We need the structural board of a cupboard door, hinged on its left: 1,000 a year. It must be solid timber. Two such doors close an opening 827.5 mm wide and 470 mm high, hinged at opposite walls with 3 mm of gap there.

From the board's centre: hinges lie 133 mm above and below. Each has a cup 35 mm across and 12 mm deep, centred 22 mm from the hinged edge, and two 3.5 mm screws 6 mm further in and 48 mm apart, 13 mm deep in the wood. Two stiffening bars sit at the same heights, each on two 4 mm screws 75 mm either side of centre. The pull has M4 screws 30 mm from the free edge, 84 mm above and 104 mm below centre.

A 7 mm layer of strips is glued on the face; the whole door may be 22 mm thick. Timber is worked at 9% moisture and reaches 12% in summer, growing 0.175% per point across the grain. The doors must never bind.

Summer growth sets the width. Each door is held at its cups, so a pair has about 771 mm of cross grain that grows towards the middle: 771 x 0.00175 x 3 = 4 mm. I leave 6 mm between the doors, which makes each board 407.75 mm wide. Along the grain wood hardly moves, so 466 mm of height with 2 mm above and below is enough.

The board is edge-glued mahogany staves, upright, 15 mm thick: what the 7 mm strips leave of 22. The cup bores are 12.5 mm deep and leave 2.5 mm of wood, which the strips then back up. The cup screws' pilots stop 2 mm short of the face, and the stiffening bars' pilots 3 mm short. The two 5 mm holes for the pull go right through.

All the holes are in the back, so the router bores them in one setting. The back edges are rounded to 1.5 mm; the front edges stay square to meet the strips.

The part in CadQuery (millimetres):

```python
"""Left door board. Upright edge-glued staves. hand 1 is hinged on its left, -1 on its right; the back is y = 0."""

import cadquery as cq

WIDTH = 1700
HEIGHT = 805
BOARD = 15
BASE_H, DRAWER_OPENING = 140, 150  # HEIGHT and BASE_H take in the feet's pads
EASE_R = 1.5
BAY = (WIDTH - 3 * BOARD) / 2
FLOOR, CEILING = BASE_H + BOARD, HEIGHT - BOARD
RAIL_TOP = CEILING - DRAWER_OPENING
GAP, DOOR_GAP = 2, 3  # round a front; at a door's hinge edge
MEETING_GAP = 6  # between a pair of doors cut and hung at 9% moisture; at 12% they swell 4 into it
DOOR_W, DOOR_H = (BAY - 2 * DOOR_GAP - MEETING_GAP) / 2, RAIL_TOP - BOARD - FLOOR - 2 * GAP
BATTEN_SCREW_X = 75
PULL_L = 200
PULL_BAR = 12
PULL_EDGE, PULL_DROP = 30, 10  # from a door's free edge, under its middle
POST_X = (PULL_L - PULL_BAR) / 2
PULL_HOLE_D = 5
PULL_HOLES = [(DOOR_W / 2 - PULL_EDGE, -PULL_DROP + s * POST_X) for s in (1, -1)]
HINGE_INSET = 100  # hinges and battens, from a door's top and bottom
HINGE_Z = DOOR_H / 2 - HINGE_INSET
CUP_X = 22
BORE_D = 35
BORE_DEPTH = 12.5
CUP_SCREWS = [(CUP_X + 6, z) for z in (-24, 24)]
PILOT_D = 2.8
PILOT_DEPTH = 12
SMALL_PILOT_D = 2.5
CUP_PILOT_DEPTH = 13
SIDES = (-1, 1)


def holes(points, d=PILOT_D, depth=PILOT_DEPTH):
    """Drillings into the back, at (x, z) points."""
    return cq.Workplane("XZ").pushPoints(points).circle(d / 2).extrude(depth)


hand = 1

part = cq.Workplane("XZ").rect(DOOR_W, DOOR_H).extrude(BOARD)
part = part.faces(">Y").edges().fillet(EASE_R)
for k in SIDES:
    part = (
        part.cut(holes([(hand * (CUP_X - DOOR_W / 2), k * HINGE_Z)], BORE_D, BORE_DEPTH))
        .cut(holes([(hand * (x - DOOR_W / 2), k * HINGE_Z + z) for x, z in CUP_SCREWS], SMALL_PILOT_D, CUP_PILOT_DEPTH))
        .cut(holes([(s * BATTEN_SCREW_X, k * HINGE_Z) for s in SIDES]))
    )
part = part.cut(holes([(hand * x, z) for x, z in PULL_HOLES], PULL_HOLE_D, BOARD))

result = part
```
